- Lifts one corner of a 53 g toy quadcopter. It turns clockwise seen from above and must give 0.22 N at 22,000 rpm for no more than 1.1 mN m.
- Datum: the flat top of the gear case under it. The shaft is 1.0 mm in diameter with a straight knurl, and ends 4.8 above the datum. It can sink by 0.1.
- A guard ring round the shaft has an inner radius of 27 and its top at 2.9.
- The craft's body comes within 28.2 of the shaft's axis.
- It will hit furniture and fingers.
- An opposite-handed propeller is used on the same craft, and assemblers must tell the two apart by eye or touch.
- 200,000 a year.

With the body 28.2 mm from the axis I choose a tip radius of 26 mm, which leaves 2.2. Three blades give the area that so small a disc needs. The chord is widest at radius 10, about 8 mm at 20 degrees, and the angle falls to 11 degrees near the tip, where the air is met faster.

PP bends in a knock instead of splintering. Spin stress is low, even at the narrow root: a blade weighs 0.092 g with its centre of mass at radius 13.7, so it pulls with 0.000092 x 2304² x 0.0137 = 6.7 N on 2.5 mm², which is 2.7 MPa. The blades are about 1 mm thick at the root and 0.8 further out, with blunt 0.4 mm edges and round tips.

The hub starts 0.4 above the case. Its 0.95 mm bore presses 4.4 mm deep on the knurl and is blind, so the shaft's end sets the height. The ±0.03 band keeps the widest bore at 0.98. A pip under each blade marks the clockwise hand.

CAD program (CadQuery, mm):

```python
"""Propeller CW. z = 0 is the hub's underside, 0.4 above the datum.

The heights in the constants and in BLADE_ROWS are the craft's, in which the datum lies at 29.5.
"""

import cadquery as cq

LEAD_IN = 0.3
SEAT_D = 1.0
PROP_PRESS = 0.05
SHAFT_TOP = 34.3
PROP_R, PROP_Z, PROP_TOP = 26.0, 29.9, 36.7
HUB_NECK_D, HUB_D, HUB_BELT_Z, HUB_CROWN_D, HUB_DIMPLE_D, HUB_DIMPLE = 4.2, 4.9, 34.3, 2.7, 2.0, 1.4
BLADES, TIP_ROUND = 3, 2.7
PIP_D = 1.3
PIP_H = 0.3
BLADE_EDGE, BLADE_CAMBER = 0.4, 0.04  # the blade's section
BLADE_ROWS = (  # radius, leading y and z, trailing y and z, thickness (the middle gets 0.1 more)
    (1.3, 1.3, 35.0, -1.1, 33.7, 0.9),
    (4.1, 2.0, 34.9, -2.2, 33.1, 0.9),
    (6.9, 2.5, 34.9, -4.2, 32.4, 0.8),
    (9.7, 2.8, 34.9, -5.1, 32.1, 0.8),
    (12.5, 3.0, 35.0, -4.7, 32.4, 0.7),
    (15.3, 3.1, 35.1, -4.1, 32.9, 0.7),
    (18.1, 3.1, 35.2, -3.6, 33.4, 0.7),
    (20.9, 2.9, 35.3, -3.1, 33.9, 0.7),
    (23.7, 2.5, 35.4, -2.6, 34.4, 0.7),
    (26.5, 1.9, 35.5, -2.1, 34.9, 0.7),
)


def blind_seat(d, depth):
    """A press seat with a lead-in below; the shaft's end stops on its floor."""
    points = [(0, 0), (d / 2 + 0.15, 0), (d / 2, LEAD_IN), (d / 2, depth), (0, depth)]
    return cq.Workplane("XZ").polyline(points).close().revolve(360, (0, 0, 0), (0, 1, 0))


def blade_line(row, hand):
    """Leading, middle and trailing point of a blade's camber line."""
    x, lead_y, lead_z, trail_y, trail_z, _ = row
    chord, fall = lead_y - trail_y, lead_z - trail_z

    def at(s):
        camber = 4 * BLADE_CAMBER * chord * s * (1 - s)
        return cq.Vector(x, hand * (lead_y - s * chord), lead_z - s * fall + camber - PROP_Z)

    return at(0), at(0.5), at(1)


def blade(hand):
    sections = []
    for row in BLADE_ROWS:
        lead, middle, trail = blade_line(row, hand)
        edge, thick = cq.Vector(0, 0, BLADE_EDGE / 2), cq.Vector(0, 0, row[5] / 2 + 0.05)
        sections.append(cq.Wire.assembleEdges([
            cq.Edge.makeThreePointArc(lead + edge, middle + thick, trail + edge),
            cq.Edge.makeLine(trail + edge, trail - edge),
            cq.Edge.makeThreePointArc(trail - edge, middle - thick, lead - edge),
            cq.Edge.makeLine(lead - edge, lead + edge),
        ]))
    tip = cq.Workplane("XY", origin=(PROP_R - TIP_ROUND, 0, 0))
    waste = tip.rect(6, 10, centered=(False, True)).extrude(10).cut(tip.circle(TIP_ROUND).extrude(10))
    return cq.Workplane(obj=cq.Solid.makeLoft(sections)).cut(waste)


hand = -1

belt, top = HUB_BELT_Z - PROP_Z, PROP_TOP - PROP_Z
prop = (
    cq.Workplane("XZ")
    .moveTo(0, 0)
    .lineTo(HUB_NECK_D / 2, 0)
    .lineTo(HUB_NECK_D / 2 + 0.05, belt - 1.6)
    .radiusArc((HUB_D / 2, belt), -4.5)
    .radiusArc((HUB_CROWN_D / 2, top), -3.3)
    .lineTo(HUB_DIMPLE_D / 2, top)
    .lineTo(HUB_DIMPLE_D / 2 - 0.15, top - HUB_DIMPLE)
    .lineTo(0, top - HUB_DIMPLE)
    .close()
    .revolve(360, (0, 0, 0), (0, 1, 0))
)

one_blade = blade(hand)
pip = cq.Workplane(obj=cq.Solid.makeCone(
    PIP_D / 2 + 0.15, PIP_D / 2 - 0.15, BLADE_ROWS[2][5] / 2 + PIP_H,
    pnt=blade_line(BLADE_ROWS[2], hand)[1], dir=cq.Vector(0, 0, -1),
))
for i in range(BLADES):
    angle = i * 360 / BLADES
    prop = prop.union(one_blade.rotate((0, 0, 0), (0, 0, 1), angle))
    prop = prop.union(pip.rotate((0, 0, 0), (0, 0, 1), angle))

result = prop.cut(blind_seat(SEAT_D - PROP_PRESS, SHAFT_TOP - PROP_Z))
```
